- A spacer fixed on the screw of a car scissor jack, with a job at each end. In closing without load it pushes one side joint outward; at full height it stops the other joint, which is the nut.
- Places run along the screw from under its head. The first joint's flat face is at 27.0 mm and must keep a little play. The nut's flat should be stopped at 212.4 mm.
- The screw's shank is 11.9 mm thick and has four grooves, 2 mm wide and 0.7 mm deep, centred at 182, 188, 194 and 200 mm.
- It is put on over the thread, which is also 11.9 mm.
- The nut's flat is 15.9 mm wide, and its threaded hole has a 12.5 mm mouth.
- Winding hard against a stop gives up to 14.4 kN.
- 200,000 a year, greased.

A length of drawn S355 tube, sawn and phosphated, reaches both joints in one piece. It runs from 27.2 to 212.4 mm, which leaves 0.2 mm of play at the first joint.

The size is 15 × 1.4 mm. The 12.2 mm bore passes the thread, and the 15 mm outside stays within the nut's flat. The wall's 59.8 mm² sees 241 MPa at 14.4 kN, and the thinner crimp's 51.6 mm² sees 279 MPa. On the nut, outside the 12.5 mm mouth, 54 mm² bears 267 MPa. All are below the 355 MPa yield.

After it is slid on, the tube is crimped into the four grooves. Its metal fills them, so their flanks hold it and friction isn't needed: 14.4 kN on 98 mm² is 146 MPa. Short cones, 1.5 mm long, lead from the full tube into the crimp.

The part in FreeCAD (millimetres):

```python
"""Sleeve. A tube, crimped into the shank's grooves. One end pushes the plain trunnion outward in lowering, the other stops the nut at the top."""

import math
import FreeCAD as App
import Part
from FreeCAD import Vector

ARM = 160  # rivet to trunnion
RISE = 13
MODULE, TEETH = 3.5, 9
PITCH_R = MODULE * TEETH / 2  # also half the spacing of the rivets
REACH = PITCH_R + math.sqrt(ARM**2 - RISE**2)
EDGE_R = 0.5
SEAT = 8
NUT_FLAT = 9  # the flat that the sleeve meets, from the nut's axis
THREAD_D = 12
LEAD = 2
TURNS = 74
CREST_D = THREAD_D - 0.1
SHANK_D = CREST_D
BEARING_L = 8
WASHER_T = 3
HEAD_X = SEAT + WASHER_T + BEARING_L
NUT_X = HEAD_X + 2 * REACH
SLEEVE_D, SLEEVE_T, CRIMP_RAMP, END_PLAY = 15, 1.4, 1.5, 0.2
SLEEVE_FROM, SLEEVE_TO = HEAD_X + SEAT + END_PLAY, NUT_X - TURNS * LEAD - NUT_FLAT
THREAD_X = SLEEVE_TO - 2 * LEAD
SHANK_L = THREAD_X - 2 * LEAD
CRIMP_COUNT, CRIMP_D, CRIMP_W, CRIMP_PITCH = 4, 10.5, 2, 6  # grooves rolled in the shank, which the sleeve is crimped into
CRIMP_TO = SHANK_L - CRIMP_RAMP
CRIMP_FROM = CRIMP_TO - CRIMP_COUNT * CRIMP_PITCH
CRIMPS = [CRIMP_FROM + (k + 0.5) * CRIMP_PITCH for k in range(CRIMP_COUNT)]


def crimp_grooves():
    """Corners of the grooves in the shank, which the sleeve fills."""
    corners = [(-1, SHANK_D), (-1, CRIMP_D), (1, CRIMP_D), (1, SHANK_D)]
    return [(x + way * CRIMP_W / 2, d / 2) for x in CRIMPS for way, d in corners]


bore, wall, waist = SLEEVE_D / 2 - SLEEVE_T, SLEEVE_D / 2, SHANK_D / 2
ribs = (waist**2 - (CRIMP_D / 2) ** 2) * CRIMP_W / CRIMP_PITCH
swaged = math.sqrt(waist**2 + wall**2 - bore**2 - ribs)  # the crimp keeps its volume
start, end = CRIMP_FROM, CRIMP_TO
inside = [(start - CRIMP_RAMP, bore), (start, waist), *crimp_grooves(), (end, waist), (end + CRIMP_RAMP, bore)]
outside = [(end + CRIMP_RAMP, wall), (end, swaged), (start, swaged), (start - CRIMP_RAMP, wall)]
profile = [(SLEEVE_FROM, bore), *inside, (SLEEVE_TO, bore), (SLEEVE_TO, wall), *outside, (SLEEVE_FROM, wall)]

section = Part.Face(Part.makePolygon([Vector(x, 0, r) for x, r in [*profile, profile[0]]]))
sleeve = section.revolve(Vector(0, 0, 0), Vector(1, 0, 0), 360)

# the innermost corners are those at the bottom of the grooves
corners = [e for e in sleeve.Edges if isinstance(e.Curve, Part.Circle) and abs(e.Curve.Radius - CRIMP_D / 2) < 1e-4]
result = sleeve.makeFillet(EDGE_R / 2, corners)
Part.show(result)
```
